- Supports a fire pump by the round barrel of its bearing housing.
- Datum: the pump's shaft axis, level. The barrel is stainless, 150 mm in diameter.
- Below it lies a stainless foot plate, 360 mm across the shaft and 140 along it, its top 179.6 mm under the axis. Its bolts stand 150 mm to each side, in two rows 90 mm apart along the shaft.
- The pump weighs about 150 kg, its centre some 200 mm ahead of the support.
- The shaft's peak torque is 800 N m.
- Wet pump room, with foam agent and frost.
- Five a year.

One upright plate is enough, and I cut it by laser from 19 mm stainless 304, which welds to barrel and foot and needs no paint.

Its top is a cradle of 150 diameter that holds the barrel over 123 degrees, about 160 mm of weld on each face. It stops 36 mm below the axis, so the barrel can simply be laid in.

From 144 mm at the top it widens to 220 at the foot. That steadies it against the shaft's torque and still keeps it inside the bolts at 150 to each side. The overhang bends the plate the weak way: 1.5 kN x 200 mm is 300 N m, and just under the barrel, where it is 165 wide, the stress is 30 MPa. The torque adds about 9 MPa.

CAD program (OpenSCAD, mm):

```openscad
// Pump pedestal. The origin lies on the shaft's axis; Y points down to the foot, Z along the shaft.

$fn = 256;

T13 = 12.7;
T19 = 19.05;
BED_Z = 645;
PUMP_Z = 850;

WELL_Z = BED_Z + T13;
FOOT_H = PUMP_Z - WELL_Z - T13;

module outline() {
    difference() {
        polygon([[-72, 36], [72, 36], [110, FOOT_H], [-110, FOOT_H]]);
        circle(d = 150);
    }
}

linear_extrude(height = T19)
    outline();
```
